A nut is wanted for the propellers that turn counter-clockwise, seen from above. The propeller's hub is 18 mm across and 5 mm thick, with a 6 mm bore. It sits on the motor's flat top, and an M6 stud, 1 mm pitch, stands 6.5 mm proud of the hub. Datum is the hub's upper face.

The motor drives the hub by friction alone, with up to 0.54 N m, and the propeller pulls upward with 25 N. Users take propellers off for transport, so a nut that needs only a simple pin or bar is preferred. It spins at 5,700 rpm close to hands and cables: no edges that catch. 300 a year.

At 5,700 rpm the nut should be round and balanced, so I turn it from 6061-T6 bar: 16 mm across, 12.5 mm high, with a full dome on top.

The thread is right-hand. Air drags the propeller clockwise against its stud, which tightens the nut.

Driving 0.54 N m by friction at about 6 mm radius takes some 450 N of clamping at a coefficient of 0.2. The nut bears on a 13 mm face, well inside the 18 mm hub, at about 4 MPa.

M6 runs 8 mm deep, so the stud's 6.5 mm is always in full thread. The drill's point stops 1.4 mm below the crown, so the top stays closed. A 2.5 mm cross hole at 8.5 mm height takes a pin for tightening. Its lower edge is at 7.25 mm, just above the stud's end, so the pin passes right through.

The model, in CadQuery:

```python
"""Propeller nut CCW."""

from math import radians, tan
import cadquery as cq

PITCH = {2: 0.4, 2.5: 0.45, 3: 0.5, 4: 0.7, 6: 1.0}
TAP_DRILL = {2: 1.6, 2.5: 2.05, 3: 2.5, 4: 3.3, 6: 5.0}
NUT_D, NUT_BASE_D, NUT_BEVEL, NUT_H, NUT_THREAD, TOMMY_D, TOMMY_Z = 16, 13, 1.5, 12.5, 8, 2.5, 8.5
NUT_RUN = 1.6  # pitches of plain hole past the thread


def drilled_depth(d, thread, run=3):
    """A blind hole runs on for some pitches past its thread."""
    return round(thread + run * PITCH[d], 1)


def blind_thread(body, d, depth, run=3):
    """Cuts a blind tapped hole, with the tapping drill's run and point."""
    r, end = TAP_DRILL[d] / 2, drilled_depth(d, depth, run)
    hole = (
        cq.Workplane("XZ")
        .polyline([(0, 0), (d / 2, 0), (d / 2, depth), (r, depth), (r, end), (0, end + r / tan(radians(59)))])
        .close()
        .revolve(360, (0, 0), (0, 1))
    )
    return body.cut(hole)


r = NUT_D / 2
nut = (
    cq.Workplane("XZ")
    .lineTo(NUT_BASE_D / 2, 0)
    .lineTo(r, NUT_BEVEL)
    .lineTo(r, NUT_H - r)
    .tangentArcPoint((0, NUT_H), relative=False)
    .close()
    .revolve(360, (0, 0), (0, 1))
)
nut = blind_thread(nut, 6, NUT_THREAD, NUT_RUN)
tommy = cq.Workplane("YZ").center(0, TOMMY_Z).circle(TOMMY_D / 2).extrude(r, both=True)

result = nut.cut(tommy)
```
